Below a universal joint hang two 15 mm square guide bars, 31 mm apart inside, and this fork carries them. Measured down from the joint's centre, the bars and the two plates that clamp them start at 28 mm; the plates are 30 mm high, and between the bars their faces close to 20 mm, with 4 mm of metal behind each. The joint's cross is 27.9 mm wide, on Ø8 pins in Ø10 bushes with 1 mm flanges. When the shaft closes, a slider strikes a Ø14 × 30 polyurethane buffer that has to stand 5 mm out of this piece's lower end. Design for 7 N m of twist and 2 kN either way along the shaft, 60 pieces a year.

A turned 6061 body suits both ends: a fork milled at the top and a Ø30.8 shank that just fits the 31 mm between the bars.

Two flats on the shank take the clamp plates. They are 20.08 mm apart, 0.08 mm more than the plates close to, so the plates always grip. Below them a collar 2.9 mm thick keeps its full diameter. In a 2 kN pull its two shoulders bear on the plates' edges over about 150 mm² together, with 13 MPa, so the load doesn't hang on friction.

The buffer stands in a hole 25 mm deep. The bottom 8 mm is Ø13.5 and grips its foot; the rest is Ø16, because polyurethane needs room to swell when it is squeezed.

The fork has a 30 mm gap for the cross and its two bush flanges, with 3 mm of metal round each bush.

The part in build123d (millimetres):

```python
"""Head yoke, drawn upside down: z = 0 is the joint's centre, and +z points down the shaft."""

import math
from build123d import *

LEAD = 0.5  # lead-in chamfer
FORK_D, FORK_T, FORK_GAP, FORK_ARCH, FORK_END = 44, 16, 30, 8, 25
BUSH_D = 10
BUSH_PRESS = 0.03
BAR_FROM = 28
CLAMP_H = 30
WAIST, COLLAR, SHANK_D, SHANK_BORE = 20, 3, 30.8, 16
PINCH = 0.08  # the head yoke's waist is so much thicker, so the plates always grip it
SLIDE_PLAY = 0.2
HEAD_BUFFER_L = 30
HEAD_BUFFER_OUT = 5
HEAD_BUFFER_SEAT = (13.5, 8)


def turned(*outline):
    """A body of revolution about z from (radius, z) corners; a third number is the radius of the arc that leads there."""
    with BuildPart(mode=Mode.PRIVATE) as body:
        with BuildSketch(Plane.XZ):
            with BuildLine():
                for a, b in zip(outline, outline[1:] + outline[:1]):
                    RadiusArc(a[:2], b[:2], b[2]) if len(b) > 2 else Line(a[:2], b[:2])
            make_face()
        revolve(axis=Axis.Z)
    return body.part


def lead_in(d):
    """The chamfer at the mouth of a bore that runs down from z = 0."""
    return turned((0, 0), (d / 2 + LEAD, 0), (d / 2 - LEAD, -2 * LEAD), (0, -2 * LEAD))


def cut(tool, *places):
    with Locations(*(places or [(0, 0, 0)])):
        add(tool, mode=Mode.SUBTRACT)


def dome(d):
    """The fork's turned outside, as (radius, z) up to a shank of diameter d."""
    r = FORK_D / 2
    return [(r, -FORK_T / 2), (r, FORK_ARCH), (d / 2, FORK_ARCH + math.sqrt(r * r - d * d / 4), -r)]


def yoke(profile):
    """A fork with its pin along x, on a turned shank that points to +z."""
    with BuildPart(mode=Mode.PRIVATE) as fork:
        add(turned((0, -FORK_T / 2), *profile, (0, profile[-1][1])))
        with BuildSketch(Plane.YZ):  # two flats and the round tips
            with Locations((0, FORK_END)):
                Rectangle(2 * FORK_D, 2 * FORK_D, align=(Align.CENTER, Align.MAX))
            with Locations((0, FORK_END)):
                SlotCenterToCenter(2 * FORK_END, FORK_T, rotation=90, mode=Mode.SUBTRACT)
        extrude(amount=FORK_D, both=True, mode=Mode.SUBTRACT)
        with BuildSketch(Plane.XZ):  # arch
            with Locations((0, FORK_ARCH - FORK_GAP / 2)):
                SlotCenterToCenter(FORK_GAP, FORK_GAP, rotation=90)
        extrude(amount=FORK_D, both=True, mode=Mode.SUBTRACT)
        Cylinder((BUSH_D - BUSH_PRESS) / 2, 2 * FORK_D, rotation=(0, 90, 0), mode=Mode.SUBTRACT)
    return fork.part


HEAD_YOKE_END = BAR_FROM + CLAMP_H + COLLAR
HEAD_BUFFER_FROM = HEAD_YOKE_END + HEAD_BUFFER_OUT - HEAD_BUFFER_L


def head_profile():
    return dome(SHANK_D) + [(SHANK_D / 2, HEAD_YOKE_END - LEAD), (SHANK_D / 2 - LEAD, HEAD_YOKE_END)]


with BuildPart() as part:
    add(yoke(head_profile()))
    with Locations(*[(0, s * (WAIST + PINCH + SHANK_D) / 2, BAR_FROM + CLAMP_H / 2) for s in (-1, 1)]):  # flats for the clamp plates
        Box(2 * SHANK_D, SHANK_D, CLAMP_H + SLIDE_PLAY, mode=Mode.SUBTRACT)
    seat, depth = HEAD_BUFFER_SEAT[0], HEAD_YOKE_END - HEAD_BUFFER_FROM
    with Locations((0, 0, HEAD_YOKE_END)):  # grips the buffer's foot and leaves the rest room to swell
        CounterBoreHole(seat / 2, SHANK_BORE / 2, depth - HEAD_BUFFER_SEAT[1], depth)
    cut(lead_in(SHANK_BORE), (0, 0, HEAD_YOKE_END))

result = part.part
```
